- Hinges a 1.3 m mortar blade to the arm of a lifting carriage; there is one near each arm.
- Datum: the hinge axis.
- The blade's back is a flat face 22 mm in front of the axis, on a 15 mm aluminium plate that may be drilled from its front. The plate reaches from 77 mm below the axis to 73 mm above.
- The hinge pin is a shoulder screw: 10 mm shoulder, M8 thread 13 mm long. It comes through a bush in the arm, from outside, and its shoulder seats on the lug.
- The lug turns 60 degrees beside the arm, with 1.5 mm between them.
- Load at the pin: 1.9 kN square to the blade's back when the blade's drive pushes at its limit, and 0.4 kN downward.
- Wet mortar. 400 a year.

The pin's thread sets the thickness: 15 mm of 6061 takes all 13 mm of the M8. The lug is laser-cut from plate, and the pin's hole is tapped right through. The shoulder seats on the lug's face, so the pin turns with the blade and only the bush in the arm wears.

Two M6 threads, 13 mm deep, enter the face that lies on the blade. They are 10 mm above the axis and 30 mm below it. The 40 mm spread resists the blade's tipping, and the upper one still leaves over 5 mm between its core hole and the pin's.

The foot is 56 mm high. Behind it the outline slopes out to 12 mm beyond the axis, so there is 8 mm of metal behind the thread. Being flat and tapped through, the same lug serves both arms.

The model, in FreeCAD:

```python
"""Blade lug."""

import FreeCAD as App
import Part
from FreeCAD import Vector
from math import radians, tan

REAR = Vector(1, 0, 0)
FAR = Vector(0, 1, 0)
PITCH = {3: 0.5, 4: 0.7, 5: 0.8, 6: 1, 8: 1.25, 10: 1.5, 12: 1.75, 16: 2}
SHOULDER = {6: (10, 4.5, 5, 9.5), 8: (13, 5.5, 6, 11), 10: (16, 7, 8, 13), 12: (18, 9, 10, 16)}  # ISO 7379: head, its height, thread, its length
BLADE_X = -283
HINGE_X = -261
BLADE_PIN = 10
PIN_THREAD = SHOULDER[BLADE_PIN][2]
BLADE_LUG_T, BLADE_LUG_SCREWS = 15, (-30, 10)


def outline(*corners, thickness):
    """A plate with a closed outline with round corners; the third number is that corner's own radius."""
    points = [Vector(u, -thickness / 2, v) for u, v, radius in corners]
    plate = Part.Face(Part.makePolygon(points + points[:1])).extrude(FAR * thickness)
    for u, v, radius in corners:
        if radius:
            middle = Vector(u, 0, v)
            edges = [e for e in plate.Edges if e.CenterOfMass.distanceToPoint(middle) < 1e-4]
            plate = plate.makeFillet(radius, edges)
    return plate


def holes(spots, way, d, depth):
    return [Part.makeCylinder(d / 2, depth, Vector(*spot), way) for spot in spots]


def blind_threads(spots, way, size, depth):
    """Tapped holes; the tap drill goes three pitches further and leaves its point."""
    core, end = (size - PITCH[size]) / 2, depth + 3 * PITCH[size]
    tools = []
    for spot in spots:
        start = Vector(*spot)
        thread = Part.makeCylinder(size / 2, depth, start, way)
        drill = Part.makeCylinder(core, end, start, way)
        point = Part.makeCone(core, 0, core / tan(radians(59)), start + way * end, way)
        tools.append(thread.multiFuse([drill, point]).removeSplitter())
    return tools


back, (low, high) = BLADE_X - HINGE_X, BLADE_LUG_SCREWS
lug = outline(
    (back, low - 10, 0), (0, low - 10, 5), (12, -10, 10), (12, high + 6, 8), (back, high + 6, 0),
    thickness=BLADE_LUG_T,
)
for tool in holes([(0, -BLADE_LUG_T / 2, 0)], FAR, PIN_THREAD, BLADE_LUG_T):  # M8
    lug = lug.cut(tool)
for tool in blind_threads([(back, 0, z) for z in BLADE_LUG_SCREWS], REAR, 6, 13):
    lug = lug.cut(tool)

result = lug.removeSplitter()
Part.show(result)
```
